We need a cover for the rear end of a servo motor. It closes the room with the feedback board, keeps coolant spray out, and comes off when a fitter sets the resolver.

Its seat is a flat aluminium face, 79.4 mm wide, whose lower edge lies 39.7 below the motor's axis. It has that width only up to 16.5 mm above and below the axis. Beyond, four channels cut its sides back, down to a width of 51 mm from 29.2 on, so that a key reaches the housing screws at (±36, ±22.5); the cover must leave them open. From the axis, M3 threads lie at (36.6, 13), (-17, 34.5), (-36.6, -13) and (17, -34.5). The opening is 66.2 mm across, and its first 2 mm are widened to 68.3 for an O-ring of 1.5 mm cord. Wires and plugs need 6 mm of height behind the face, over the middle 60 mm.

A cable flange hangs above, from 42 mm over the axis upward. The housing may reach 100 °C. The cover carries no load beyond knocks and its screws. Stay within 12 mm behind the face. Yearly need: 12,000.

No load and 12,000 a year point to a moulding. PA6-GF30 stands the 100 °C and is stiff enough to keep the joint shut between four screws.

The plate is 3.5 mm thick, and 2 mm under the screw heads. A 67 mm dome gives 7 mm of height inside, under a floor 2.5 thick, and the whole ends 10 mm behind the face. Eight ribs, 2 mm thick, brace the dome's foot. The plate stops 38 mm above the axis, 4 clear of the cable flange.

A 66 mm spigot, 3.5 long, enters the opening and carries the O-ring. Between it and the 68.3 step lie 1.15 mm, so the 1.5 mm cord is squeezed by 23%. That leaves room for the scatter of a moulded diameter.

An O-ring sticks after years of heat, so two notches in the lower edge, 6 mm wide and 1.2 high, let a screwdriver lift the cover.

The mould parts at the sealing face, with its sprue in the middle of the dome.

The part in CadQuery (millimetres):

```python
"""Feedback cover. Z runs rearward along the motor's axis, and the seat face lies at Z = 233; seen from behind, X points right and Y up."""

import cadquery as cq

BODY = 81
REAR_Z = 233
END_Z = 243
REAR_HALF, CHANNEL_Y, CHANNEL_X, SLOPE_Y, REAR_TAPER = 26.3, 17.3, 32.8, 29.2, 0.8
COVER_T, COVER_TOP, COVER_WALL = 3.5, 38, 2.5
DOME_D, DOME_Z, DOME_R, DOME_BLEND, DOME_BOSS = 67, 242.5, 1.5, 0.9, 18
COVER_RIBS, COVER_RIB_T = ((0, 38.5), (58, 41), (90, 37.3), (160, 39.5)), 2  # angle and reach; each has a twin opposite
COVER_SCREWS = [(36.6, 13), (-17, 34.5), (-36.6, -13), (17, -34.5)]
COVER_SEAT_T, COVER_SEAT_W = 2, 7.4
PRY_X, PRY_NOTCH = 6, (6, 3, 1.2)  # width, reach and height of two notches for a screwdriver in the cover's lower edge
COVER_SPIGOT_D = 66
COVER_SPIGOT_L = 3.5
CLEARANCE = {3: 3.4, 4: 4.5}


def both_sides(half):
    """An outline that is symmetric about X = 0, from its right half."""
    return [*half, *[(-x, *rest) for x, *rest in reversed(half)]]


def outline(corners):
    """A sketch through corners (x, y) or (x, y, radius)."""
    face = cq.Sketch().polygon([c[:2] for c in corners + corners[:1]])
    for x, y, radius in (c for c in corners if len(c) == 3):
        face = face.vertices(cq.selectors.NearestToPointSelector((x, y, 0))).fillet(radius).reset()
    return face


def turned(profile):
    """A body of revolution about Z through corners (radius, z) or (radius, z, fillet)."""
    return cq.Workplane("XZ").placeSketch(outline(profile)).revolve(360, (0, 0, 0), (0, 1, 0))


def rear_section(inset, top):
    """The plate's outline, which follows the seat up to the height top: side flats, and channels for the housing screws."""
    half, wall = BODY / 2 - inset, REAR_HALF - inset
    channel = [(half, CHANNEL_Y - inset, 1), (CHANNEL_X - inset, CHANNEL_Y - inset + 0.4, 2), (wall, SLOPE_Y, 8)]
    return outline(both_sides([(wall, -half, 2), *[(x, -y, r) for x, y, r in reversed(channel)], *channel, (wall, top)]))


def cover_skin():
    plate_z, foot = REAR_Z + COVER_T, DOME_D / 2 + 0.1
    skin = (
        cq.Workplane("XY", origin=(0, 0, REAR_Z))
        .placeSketch(rear_section(REAR_TAPER, COVER_TOP))
        .extrude(COVER_T, taper=1.5)
    )
    for (x, y), angle in zip(COVER_SCREWS, (20, 90, 200, 270)):  # screw seats, open to the rim
        seat = (
            cq.Workplane("XY", origin=(x, y, REAR_Z + COVER_SEAT_T))
            .transformed(rotate=(0, 0, angle))
            .center(5, 0)
            .slot2D(10 + COVER_SEAT_W, COVER_SEAT_W)
            .extrude(COVER_T, taper=-3)
        )
        skin = skin.cut(seat)
    skin = skin.union(turned([
        (0, REAR_Z), (foot + DOME_BLEND, REAR_Z), (foot + DOME_BLEND, plate_z), (foot, plate_z, DOME_BLEND), (DOME_D / 2 - 0.3, DOME_Z, DOME_R),
        (DOME_BOSS / 2, DOME_Z), (DOME_BOSS / 2 - 0.2, END_Z), (1.9, END_Z), (1.6, END_Z - 0.4), (1.3, END_Z - 0.4), (1.1, END_Z), (0, END_Z),
    ]))
    root = DOME_D / 2 - 1
    for angle, reach in COVER_RIBS:
        gusset = (
            cq.Workplane("XZ")
            .polyline([(root, plate_z - 1), (reach, plate_z - 1), (reach, plate_z), (root + 0.4, DOME_Z - 0.7), (root, DOME_Z - 0.7)])
            .close()
            .extrude(COVER_RIB_T / 2, both=True)
        )
        for turn in (angle, angle + 180):
            skin = skin.union(gusset.rotate((0, 0, 0), (0, 0, 1), turn))
    return skin


def pry_notches():
    width, reach, height = PRY_NOTCH
    return (
        cq.Workplane("XY", origin=(PRY_X, REAR_TAPER - BODY / 2, REAR_Z))
        .placeSketch(cq.Sketch().rect(width, 2 * reach).vertices().fillet(1))
        .extrude(height, taper=3)
        .mirror("YZ", (0, 0, 0), union=True)
    )


spigot, inner, tip, floor = COVER_SPIGOT_D / 2, COVER_SPIGOT_D / 2 - 1.5, REAR_Z - COVER_SPIGOT_L, DOME_Z - COVER_WALL
screw_holes = (
    cq.Workplane("XY", origin=(0, 0, REAR_Z))
    .pushPoints(COVER_SCREWS)
    .circle(CLEARANCE[3] / 2)
    .extrude(COVER_T)
)
cover = (
    cover_skin()
    .union(turned([(0, tip), (spigot - 0.4, tip), (spigot, tip + 1), (spigot, REAR_Z), (0, REAR_Z)]))
    .cut(turned([(0, tip), (inner + 0.2, tip), (inner, floor, 1), (0, floor)]))
    .cut(screw_holes)
    .cut(pry_notches())
)

result = cover
```
